- Removable top of a mapping drone's body. The aircraft lands on it, upside down, at 4.5 m/s and 9.8 kg.
- Datum: x from the centreline, y aft from the nose, z up from the wing root's chord.
- Seam with the hull: z -20 at the nose, rising evenly to z 0 at y 160, then level.
- Wing roots start at x ±170, from y 162 to 569, with their top at z 27 near y 284. The cover must lap over them.
- Clear below it: battery to z 36, circuit board parts to z 50 near y 468, and a motor 43 mm across on the axis z 0 from y 623, which needs cooling air round it.
- A crushable pad, from z 37.5 up to the crown, takes the landing and needs over 40 mm of depth.
- Rain, sun, grass. 150 a year.

The cover has to be pushed in at each landing and spring back, so I choose polycarbonate. Bare, it yellows and turns brittle in the sun, so the outside is painted, with a paint whose solvents don't craze it. At 150 a year it is vacuum-formed over one tool and trimmed on a router.

Forming asks for a shape without undercuts. Every point of the skin has one height above the seam, so it lifts straight off. The wall is 1.2 mm; the pad, not the skin, takes the energy.

The crown reaches z 86 near y 265, which leaves 47 mm for the pad. Towards the sides the dome blends into cuffs that follow the wing's section. They end between x 180 and 193, so they lap the roots by 10 to 23 mm. The program allows 0.7 mm over a section slightly longer than the root's, and the wing sweeps back under it. The real gap is therefore about 1 to 1.7 mm from the crest aft, and it opens to about 7 mm at the leading edge.

The tail is cut square at y 645, some 20 mm past the front of the motor's bell. The skin stands about 6 mm off the bell there, and cooling air leaves through that gap.

The part in build123d (millimetres):

```python
"""Cover."""

import functools
import math
from bisect import bisect
from build123d import *

THICK, EDGE = 0.11, 2
REFLEX = 0.16
REFLEX_AT = 0.6
WALL, CUFF_GAP, CUFF_BLEND, TAIL_Y = 1.2, 0.7, (148, 174), 645
DROOP, DROOP_Y = 20, 160
BODY_PLAN = [(0, 1, 664), (20, 5, 653), (40, 15, 635), (60, 31, 620), (80, 52, 608), (100, 77, 599), (120, 104, 591), (140, 128, 585), (160, 149, 579), (176, 160, 576), (200, 161, 576)]
WAIST_Y, HIP_Y, NECK_RUN = 430, 520, 35
DOME = [(0, 265, 85, 72, 54, 29, 26), (20, 265, 84.7, 71.5, 53, 30, 23), (40, 265, 83.7, 70, 50, 28, 11), (60, 265, 81.8, 68, 47, 23, 5), (80, 265, 78.6, 64, 43, 20, 4),
        (100, 268, 74, 59, 37, 16, 3), (120, 272, 68, 51, 28, 12, 3), (140, 278, 58, 40, 19, 9, 2), (160, 285, 40, 25, 12, 7, 2), (200, 290, 28, 19, 9, 6, 2)]
BELLY_Z = 51
BELLY = [(0, 205, BELLY_Z, BELLY_Z, 43, 27, 26), (20, 205, BELLY_Z, BELLY_Z, 43, 28, 23), (40, 205, BELLY_Z, BELLY_Z, 42, 26, 11), (60, 205, BELLY_Z, BELLY_Z, 40, 21, 5), (80, 205, BELLY_Z, BELLY_Z, 36, 18, 4),
         (100, 220, 49, 47, 30, 14, 3), (120, 240, 43, 39, 23, 11, 3), (140, 260, 34, 29, 16, 9, 2), (160, 280, 24, 19, 11, 7, 2), (200, 290, 19, 15, 9, 6, 2)]
CUFF_EDGE = [(180, 150), (187, 195), (193, 270), (191, 380), (185, 585)]
SHELL_STATIONS = range(-200, 201, 8)


def fair(rows, at):
    """The row between the given ones, on curves that pass through them and never overshoot."""
    k = min(max(bisect([r[0] for r in rows], at) - 1, 0), len(rows) - 2)
    step = rows[k + 1][0] - rows[k][0]
    t = (at - rows[k][0]) / step

    def slope(i, c):
        p, q = ((rows[j + 1][c] - rows[j][c]) / (rows[j + 1][0] - rows[j][0]) for j in (max(i - 1, 0), min(i, len(rows) - 2)))
        return 2 * p * q / (p + q) if p * q > 0 else 0

    return [(1 + 2 * t) * (1 - t) ** 2 * rows[k][c] + t * t * (3 - 2 * t) * rows[k + 1][c] + step * t * (1 - t) * ((1 - t) * slope(k, c) - t * slope(k + 1, c))
            for c in range(1, len(rows[0]))]


def spread(first, last, count):
    return [first + (last - first) * k / (count - 1) for k in range(count)]


def quarter(run, length):
    """Height of a quarter ellipse of that length, from 0 to 1."""
    return math.sqrt(max(1 - (1 - min(run / length, 1)) ** 2, 0))


def foil_z(u, side, chord):
    """Height of the upper (1) or lower (-1) surface at the fraction u of the chord: NACA thickness on a reflexed camber line."""
    half = 5 * THICK * (0.2969 * math.sqrt(u) - 0.126 * u - 0.3516 * u**2 + 0.2843 * u**3 - 0.1036 * u**4)
    return chord * (REFLEX * u * (1 - u) * (REFLEX_AT - u) + side * half) + side * EDGE / 2 * math.sqrt(u)


def curve(points):
    return Edge.make_spline([Vector(p) for p in points], parameters=list(range(len(points))))


def across(rows, x):
    return fair([(-rows[1][0], *rows[1][1:]), *rows], abs(x))


def rim_z(y):
    """The seam between cover and hull droops toward the nose."""
    return -DROOP * max(1 - y / DROOP_Y, 0)


def shell_z(x, y, side):
    """Inside of the cover (1) or hull (-1): the pod, which blends into a cuff round the wing's root."""
    lead, trail = across(BODY_PLAN, x)
    crest_y, crest, waist, hip, neck, edge = across(DOME if side > 0 else BELLY, x)
    y = min(max(y, lead), trail)
    roof = fair([(0, crest), (crest_y, crest), (WAIST_Y, waist), (HIP_Y, hip), (trail - NECK_RUN, neck), (trail, edge)], y)[0]
    rim = side * rim_z(lead)
    pod = rim + (roof - rim) * quarter(y - lead, crest_y - lead)
    cuff = side * foil_z((y - lead) / (trail - lead), side, trail - lead) + CUFF_GAP * quarter(y - lead, 10)
    t = min(max((abs(x) - CUFF_BLEND[0]) / (CUFF_BLEND[1] - CUFF_BLEND[0]), 0), 1)
    return side * (pod + (cuff - pod) * t * t * (3 - 2 * t)) * quarter(trail - y, 2 + 0.7 * edge)


def shell_point(x, turn, side):
    lead, trail = across(BODY_PLAN, x)
    y = lead + (trail - lead) * (1 - math.cos(turn)) / 2
    z = shell_z(x, y, side)
    return Vector(x, y, z if 0 <= turn <= math.pi else 2 * shell_z(x, lead if turn < 0 else trail, side) - z)


def shell_curve(x, side, out=0):
    """A lengthwise section of the shell, so far outside its inner face."""
    points = []
    for turn in spread(0, math.pi, 41):
        along = shell_point(x, turn + 0.01, side) - shell_point(x, turn - 0.01, side)
        normal = (shell_point(x + 2, turn, side) - shell_point(x - 2, turn, side)).cross(along).normalized() * side
        points.append(shell_point(x, turn, side) + Vector(0, normal.Y, normal.Z) * (out / (1 - normal.X**2)))
    for end in (0, -1):
        points[end] = Vector(x, points[end].Y, rim_z(points[end].Y))
    return curve(points)


@functools.cache
def shell_skin(side, wall=WALL):
    sections = []
    for x in SHELL_STATIONS:
        inner, outer = shell_curve(x, side, WALL - wall), shell_curve(x, side, WALL)
        sections.append(Wire([outer, Edge.make_line(outer @ 1, inner @ 1), inner, Edge.make_line(inner @ 0, outer @ 0)]))
    return Solid.make_loft(sections)


def shell_trim():
    with BuildSketch() as trim:
        with BuildLine():
            edge = Spline(*CUFF_EDGE)
            Polyline(edge @ 0, (220, CUFF_EDGE[0][1]), (220, CUFF_EDGE[-1][1]), edge @ 1)
        make_face()
        mirror(about=Plane.YZ)
        with Locations((0, TAIL_Y)):
            Rectangle(200, 50, align=(Align.CENTER, Align.MIN))
    return trim.sketch


with BuildPart() as cover:
    add(shell_skin(1))
    extrude(shell_trim(), amount=120, both=True, mode=Mode.SUBTRACT)

result = cover.part
```
